- Two of these hold an adjustable post in the head of a lifting arm. Moving the post by one or two holes changes how the load hangs.
- The post is a tube 60 mm wide with 3 mm walls. It stands between two 10 mm plates whose inner faces are 61 mm apart.
- All holes are 14.5 mm in diameter and in line. The two pins are 70 mm apart.
- In the post's lowest place, the lower pin carries about 17 kN across its axis, half on each side.
- The operator changes the setting on the spot, without tools and often in gloves. The pin must stay in when the lifter is tipped or shaken.
- 240 a year, used outdoors.

Each side passes 8.5 kN from a post wall to a plate, with their centres 7 mm apart. That bends the pin with about 59 N m. At 13.8 mm diameter the stress is about 230 MPa, which C45 carries without yielding. The 0.7 mm of play in the holes lets the pin slide in by hand.

It is turned from bar and zinc-plated. The plates measure 81 mm over their outer faces. A 3.2 mm cross hole lies 2.6 mm beyond that length and takes an R-clip of 2.8 mm wire, which needs no tool. The pin then has about 1.2 mm of end play, so the clip goes in easily.

The tip runs 10 mm past the plates, with a 1.5 mm chamfer to find the next hole. The head is 24 mm across and 11 mm thick, enough to grip with a glove.

CAD program (FreeCAD, mm):

```python
"""Post pin."""

import FreeCAD as App
import Part
from FreeCAD import Vector

PIN_D = 13.8
PIN_TIP = 10
CLIP_HOLE = 3.2
CLIP_OFF = 2.6
PLATE = 10
POST_W = 60
POST_PLAY = 0.5
HEAD_IN = POST_W / 2 + POST_PLAY
POST_HEAD, POST_HEAD_H = 24, 11

POST_GRIP = 2 * (HEAD_IN + PLATE)
grip = POST_GRIP
head = POST_HEAD
head_h = POST_HEAD_H
r, end = PIN_D / 2, -grip - PIN_TIP

pin = Part.makeCone(r - 1.5, r, 1.5, Vector(0, 0, end)).multiFuse([
    Part.makeCylinder(r, -end - 1.5, Vector(0, 0, end + 1.5)),
    Part.makeCylinder(head / 2, head_h - 0.5),
    Part.makeCone(head / 2, head / 2 - 0.5, 0.5, Vector(0, 0, head_h - 0.5)),
]).removeSplitter()

clip_hole = Part.makeCylinder(CLIP_HOLE / 2, 2 * PIN_D, Vector(-PIN_D, 0, -grip - CLIP_OFF), Vector(1, 0, 0))
pin = pin.cut(clip_hole)

result = pin
Part.show(result)
```
